- Stops a flat lithium pack from rattling in its welded case, in an aircraft that is knocked about.
- Datum: the pack's upper face, 25 × 40 mm, origin at its middle.
- The lid's underside lies 2.0 mm above the origin, and tilts 0.6° along the pack's length.
- The pouches swell with age and must be free to do so.
- No hard or sharp contact with the pouches is allowed.
- It must stay put while the lid is fitted.
- One per aircraft: 100,000 a year.

The gap changes over the pack's life, so the filler has to be soft over a long stroke. Foam does that; a moulded rib on the lid would press into a swollen pouch.

The pad is a disc 20 mm across and 3 mm thick. In the 2.0 mm gap it is squeezed by a third, which holds the cells down and still leaves it room to compress. It covers 314 mm² of the pack's 1,000 mm², so most of the pouch has free space above it. The small tilt of the lid changes the gap by only 0.2 mm across the disc.

It is blanked from self-adhesive sheet on a steel-rule die and stuck to the pack before the lid goes on. A round pad needs no turning into line.

The model, in FreeCAD:

```python
"""Cell pad. Foam that the lid squeezes by a third; it holds the cells down and lets them swell."""

import FreeCAD as App
import Part
from FreeCAD import Vector

CELL_PAD_D, CELL_PAD_T = 20, 3

pad = Part.makeCylinder(CELL_PAD_D / 2, CELL_PAD_T)

result = pad
Part.show(result)
```
